We need the sheet for a segmented motor stator: twelve equal segments, one coil each, closing into a ring 55.09 mm across outside with a 30 mm bore and 48 mm long. The segments are wound singly and then slid together along the shaft.

Each coil has 60 turns of 0.53 mm wire over 0.25 mm film. A plastic cap at each end of the stack locates with two 1.0 mm pegs, 25.7 mm from the motor's axis, measured along the tooth, and 3 mm either side of its middle. A 2 mm wide key enters one segment from outside, down to a radius of 26.6 mm. The field runs at up to 333 Hz, and peak torque on the ring is 2.86 N m. Stacks must leave the press whole; a separate end sheet closes each one. Count on 6.84 million sheets a year.

At almost seven million sheets a year the die should do the stacking as well. I stamp 0.5 mm insulated M400-50A, so a segment is 96 sheets with its end sheet. Two half-sheared pegs, 0.25 mm high and 0.01 mm oversize, lock each sheet into the pits of the one before.

The tooth is 4.4 mm wide, its shoe 6.4 mm, and the yoke 2.5 mm deep at the joints. The shoes leave a 1.4 mm gap in the closed ring, which doesn't matter to a coil wound before the ring is closed.

Each joint has a round tongue on one side and a socket on the other, with 0.02 mm of play on the radius. The tongue's centre lies 0.4 mm beyond the joint, so it holds as a dovetail and still slides in along the shaft. Every segment has the key's notch, which keeps one die for all twelve and gives the winder something to hold. Two 1.1 mm holes take the caps' pegs.

CAD program (FreeCAD, mm):

```python
"""Stator lamination. One sheet of a segment. The die pushes it on to the sheet before, pegs into pits; the two holes take the insulators' pegs."""

import math
import FreeCAD as App
import Part
from FreeCAD import Vector

TEETH, STATOR_D, STATOR_BORE = 12, 55, 30
STATOR_GRIP = 0.09  # the frame is shrunk on at 180 C; running hot takes 0.04 of it, and a key backs it up
LAM_T = 0.5
TOOTH_W, SHOE_X, YOKE_X, SHOE_HALF, SLOT_R = 4.4, 16, 24.2, 3.2, 0.4
TONGUE_AT, TONGUE_R, TONGUE_OUT, TONGUE_PLAY = 26.3, 0.6, 0.4, 0.02  # a round dovetail, its centre beyond the joint
LOCK_AT, LOCK_D, LOCK_H, LOCK_GRIP = [(18.5, 0), (24.6, 0)], 1.2, 0.25, 0.01  # half-sheared pegs that lock sheet to sheet in the die
STATOR_KEY_W = 2
STATOR_KEY_X = 26.6
PEG_AT = [(25.7, -3), (25.7, 3)]
PEG_D = 1.1


def polar(r, angle):
    return r * math.cos(math.radians(angle)), r * math.sin(math.radians(angle))


def outline(corners):
    """A sheet from corners (x, y) or (x, y, radius)."""
    points = [Vector(c[0], c[1], 0) for c in corners]
    sheet = Part.Face(Part.makePolygon(points + points[:1])).extrude(Vector(0, 0, LAM_T))
    for radius in sorted({c[2] for c in corners if len(c) > 2}):
        middles = [Vector(c[0], c[1], LAM_T / 2) for c in corners if len(c) > 2 and c[2] == radius]
        edges = [e for e in sheet.Edges if any(e.CenterOfMass.distanceToPoint(m) < 1e-4 for m in middles)]
        sheet = sheet.makeFillet(radius, edges)
    return sheet


HALF_TOOTH = 180 / TEETH


def tooth_corners(shoe_half, yoke_half, front, back):
    """A tooth with its shoe and its share of the yoke, seen along the shaft."""
    side = [(front, shoe_half), (SHOE_X, shoe_half), (SHOE_X, TOOTH_W / 2, SLOT_R), (YOKE_X, TOOTH_W / 2, SLOT_R), (YOKE_X, yoke_half), (back, yoke_half)]
    return side + [(c[0], -c[1], *c[2:]) for c in reversed(side)]


def tongue(radius, angle):
    x, y = polar(TONGUE_AT, angle)
    dx, dy = polar(TONGUE_OUT, angle + 90)
    return Part.makeCylinder(radius, LAM_T, Vector(x + dx, y + dy, 0))


def segment():
    outer = (STATOR_D + STATOR_GRIP) / 2
    sheet = outline(tooth_corners(SHOE_HALF, outer / 2, SHOE_X - 3, outer + 1))
    sheet = sheet.common(outline([(0, 0), polar(2 * outer, -HALF_TOOTH), polar(2 * outer, HALF_TOOTH)]))
    sheet = sheet.common(Part.makeCylinder(outer, LAM_T))
    sheet = sheet.cut(Part.makeCylinder(STATOR_BORE / 2, LAM_T))
    sheet = sheet.fuse(tongue(TONGUE_R - TONGUE_PLAY, HALF_TOOTH)).removeSplitter()
    sheet = sheet.cut(tongue(TONGUE_R, -HALF_TOOTH))
    # The winder holds the segment by this notch, and one of the twelve takes the key
    return sheet.cut(Part.makeBox(STATOR_KEY_W, STATOR_KEY_W, LAM_T, Vector(STATOR_KEY_X, -STATOR_KEY_W / 2, 0)))


part = segment()
for x, y in PEG_AT:
    part = part.cut(Part.makeCylinder(PEG_D / 2, LAM_T, Vector(x, y, 0)))
for x, y in LOCK_AT:
    part = part.fuse(Part.makeCylinder((LOCK_D + LOCK_GRIP) / 2, LAM_T + LOCK_H, Vector(x, y, 0))).removeSplitter()
    part = part.cut(Part.makeCylinder(LOCK_D / 2, LOCK_H, Vector(x, y, 0)))

result = part
Part.show(result)
```
